A light ball, 40 mm across, turns under a walking insect. This part follows it by friction and turns an encoder disc. Distances run along its axis from the point of contact, in mm.

- The axis lies 23 from the ball's centre.
- Drive: as little as 0.02 N mm, with sudden starts. It must not skid.
- Two ball bearings, 3 × 7 × 3, have their inner faces at +10.9 and −10.9. Their inner rings are 4.3 outside. The bearings must not be loaded endways.
- Disc: bore 3, 5 long, bonded on against the outer face of the + bearing, at 13.9.
- The housing is open round the axis, 7.4 across, between ±9.5.
- Ten a year, indoors, oiled.

The distance to the ball fixes the diameter at 6. What I can choose is mass, and with 0.02 N mm to start it, every tenth of a gram counts. The 6 mm part is only 12 long. In aluminium it weighs 0.9 g and resists a start like half of that at its skin. Steel would be nearly three times as heavy.

It is turned from ground bar, which keeps its own surface as the running surface.

Beyond the 12 mm, the shaft steps down to 4, so that its shoulder touches only the bearing's inner ring. The shoulder reaches the bearing at +10.9 and locates the roller there. At the other end it stops 0.6 short, so that bearing floats and the pair can't be squeezed.

The journals are 2.98 for the 3 mm bores. One ends flush with its bearing. The other runs on through the disc and 0.5 beyond it.

CAD program (CadQuery, mm):

```python
"""Roller. Short and of aluminium: with its disc it moves like 1.3 g, so that it follows a sudden start."""

import cadquery as cq

ROLLER_D, ROLLER_HALF = 6, 6
BEARING_BORE = 3
BEARING_W = 3
JOURNAL_D, SHOULDER_D, SHOULDER_L, ROLLER_CHAMFER = BEARING_BORE - 0.02, 4, 4.9, 0.3
END_FLOAT = 0.6  # the bearing at the disc locates the roller; the other floats on its journal
BEARING_IN = ROLLER_HALF + SHOULDER_L
BEARING_OUT = BEARING_IN + BEARING_W
DISC_T = 1
DISC_HUB_L = 4
DISC_AT = BEARING_OUT + DISC_HUB_L + DISC_T / 2
ROLLER_END = DISC_AT + DISC_T / 2 + 0.5

journal = (
    cq.Workplane("XY", origin=(0, 0, -BEARING_OUT))
    .circle(JOURNAL_D / 2)
    .extrude(BEARING_OUT + ROLLER_END)
)
shoulder = (
    cq.Workplane("XY", origin=(0, 0, BEARING_IN))
    .circle(SHOULDER_D / 2)
    .extrude(-(2 * BEARING_IN - END_FLOAT))  # the shoulder touches the inner ring only
)
roller = (
    cq.Workplane("XY")
    .circle(ROLLER_D / 2)
    .extrude(ROLLER_HALF, both=True)
    .union(shoulder)
    .union(journal)
    .faces("<Z or >Z")
    .edges()
    .chamfer(ROLLER_CHAMFER)
)

result = roller
```
